- Job: carries the operator's handle on an upright tube of a lifting arm; it can be taken off.
- Datum: centre of the plate, on the tube's face.
- Tube: 50 mm square with corners of 8 mm radius, painted, with a 24 mm hole at the datum through which air tubes leave. It must not be drilled further.
- Behind the tube: a strap plate, 86 mm wide and 76 mm high, with four 9 mm holes at ±31 mm across and ±26 mm up and down.
- In front: a 30 mm square handle tube, 26 mm inside, centred on the datum. Gussets, 4 mm thick, stand above and below it and reach 35 mm from the centre.
- Load: 250 N on the handle, up to 440 mm below the datum.
- 60 a year.

Since the tube may not be drilled, the plate clamps round it. Four M8 screws run past the tube's sides from the strap behind. At ±31 mm across they clear the 50 mm tube by 2 mm each, which keeps the clamp narrow.

I laser-cut the plate from 10 mm S235, 86 x 76 mm like the strap, with 5 mm corners. It is easy to weld to the handle tube. The M8 threads are in this plate and use its full 10 mm, so no loose nuts are needed on the operator's side. They are tapped after welding.

The worst push gives 250 × 0.44 = 110 N·m. Tipping over the plate's lower edge, the upper screws pull 110,000 × 64 / 8,480 = 0.83 kN each, which is little for an M8.

A sideways push at the same place twists the plate on the tube with the same 110 N·m, and only friction holds that. At a friction of 0.15 on paint and a mean radius of 25 mm, the plate's face needs 110,000 / (0.15 × 25) = 29 kN, or 7.3 kN from each screw. So the screws are tightened to 15 N·m, which gives about 9.4 kN each. The two on each side then bend the plate over the tube's corners, which begin 14 mm inside them. The bending is the same all the way between the corners, and at the 24 mm hole only 52 mm of the plate's height is left to take it: 2 × 9,400 × 14 / (52 × 10² / 6) = 304 MPa, not counting the thin handle tube. That is over the 235 MPa of S235, so the plate must change to S355, which has 355 MPa. The usual 25 N·m for an M8 would bend the plate for good.

A 24 mm hole in the middle continues the tube's own hole and fits inside the handle tube, so the air lines stay hidden.

The part in build123d (millimetres):

```python
"""Handle plate."""

import math
from collections import namedtuple
from build123d import *

PITCH = {4: 0.7, 5: 0.8, 6: 1, 8: 1.25, 10: 1.5, 12: 1.75, 16: 2, 20: 2.5}
STRAP_W, STRAP_H, STRAP_T, STRAP_SCREWS = 86, 76, 10, (62, 52)
TUBE_WAY = 24
LOW = (Align.CENTER, Align.CENTER, Align.MIN)
Z = Vector(0, 0, 1)


def tan(degrees):
    return math.tan(math.radians(degrees))


def corners_of(x, y):
    return [(a * x / 2, b * y / 2) for a in (-1, 1) for b in (-1, 1)]


Drilled = namedtuple("Drilled", "at along d depth pitch blind sink ream", defaults=[False])


def tapped(at, along, d, depth, blind=False, pitch=0):
    return Drilled(tuple(at), tuple(along), d, depth, pitch or PITCH[d], blind, 0)


def drill(holes):
    """Sinks the holes into the part that is being built. A blind thread is drilled three pitches deeper."""
    for hole in holes:
        with Locations(Plane(hole.at, z_dir=hole.along)):
            Cylinder(hole.d / 2, hole.depth, align=LOW, mode=Mode.SUBTRACT)
            if hole.sink:
                Cone(hole.sink / 2, hole.d / 2, (hole.sink - hole.d) / 2, align=LOW, mode=Mode.SUBTRACT)
            if hole.blind:
                core, deep = core_of(hole) / 2, hole.depth + 3 * hole.pitch
                Cylinder(core, deep, align=LOW, mode=Mode.SUBTRACT)
                with Locations((0, 0, deep)):
                    Cone(core, 0, core / tan(59), align=LOW, mode=Mode.SUBTRACT)


def core_of(hole):
    return round(hole.d - (0.2 if hole.ream else hole.pitch) + 0.001, 1)


HANDLE_PLATE_HOLES = [tapped((x, y, STRAP_T), -Z, 8, STRAP_T) for x, y in corners_of(*STRAP_SCREWS)]

with BuildPart() as plate:
    with BuildSketch():
        RectangleRounded(STRAP_W, STRAP_H, 5)
        Circle(TUBE_WAY / 2, mode=Mode.SUBTRACT)
    extrude(amount=STRAP_T)
    drill(HANDLE_PLATE_HOLES)

result = plate.part
```
